- Holds one end bearing and the outer seal of a camera head's hollow shafts. One sits on top of a pedestal, two on the sides of the head.
- Datum: the wall's outer face, outward positive.
- Walls are 6 or 8 mm thick, with a 46 mm hole and four M4 threads on a 58 circle.
- Bearing 25 x 37 x 7, centred on the datum. Lip seal 30 x 37 x 4, with its outer face at +8.
- A turning hub, 72 mm across, faces the part from +9 outward; its 30 mm nose runs in the seal.
- Inside the wall, space is free to −6 only. On one side of the head, the nose of a turning collar, 32 mm across, reaches into the part to −4.
- Load: a head of about 10 kg, turning slowly. Dust and water jets. Flange sealant closes the joint with the wall, and sealing threadlocker the M4 threads.
- 150 a year.

All three places offer the same hole and threads, so one part serves them, and 150 a year share one set-up.

The bearing straddles the wall's face. A barrel 45.96 mm across enters the hole by 6 mm and centres the part, and a 72 x 8 mm flange outside takes the screws. One 37 mm bore holds both bearing and seal, so they share an axis. A 33 mm shoulder, 2.5 thick, stops the bearing at −3.5.

The hub leaves a gap of only 1 mm. The M4 heads are 4 mm high and sunk 3.5, so they stand 0.5 proud and clear it. Sinking them further would thin the metal under the heads.

It is turned from 6061-T6, which expands with the aluminium walls around it. Drilling the four counterbored holes is the only milling work.

CAD program (CadQuery, mm):

```python
"""Bearing boss. The same on the pedestal and on both sides of the head."""

import cadquery as cq

FIT = 0.04
SEAT_PRESS = 0.01
RING_PCD = 58
NECK_D = 72
BOSS_T = 8
SIDE_WALL = 6
HEAD_BEARING = (25, 37, 7)
BARREL_D = 46
BOSS_SUNK = 3.5
CLEARANCE = {3: 3.4, 4: 4.5, 5: 5.5, 6: 6.6, 8: 9}
COUNTERBORE = {3: 6, 4: 8, 5: 10, 6: 11}
CHAMFER = 0.5

bore, shoulder, width, barrel = HEAD_BEARING[1] - SEAT_PRESS, HEAD_BEARING[1] - 4, HEAD_BEARING[2], BARREL_D - FIT

# Half the section, as (radius, z)
half_section = [
    (shoulder / 2, -SIDE_WALL),
    (barrel / 2 - CHAMFER, -SIDE_WALL),
    (barrel / 2, -SIDE_WALL + CHAMFER),
    (barrel / 2, 0),
    (NECK_D / 2 - CHAMFER, 0),
    (NECK_D / 2, CHAMFER),
    (NECK_D / 2, BOSS_T - CHAMFER),
    (NECK_D / 2 - CHAMFER, BOSS_T),
    (bore / 2 + CHAMFER, BOSS_T),
    (bore / 2, BOSS_T - CHAMFER),
    (bore / 2, -width / 2),
    (shoulder / 2, -width / 2),
]

boss = (
    cq.Workplane("XZ")
    .polyline(half_section)
    .close()
    .revolve(360, (0, 0, 0), (0, 1, 0))
    .faces(">Z")
    .workplane(origin=(0, 0, BOSS_T))
    .polarArray(RING_PCD / 2, 45, 360, 4)
    .cboreHole(CLEARANCE[4], COUNTERBORE[4], BOSS_SUNK)
)

result = boss
```
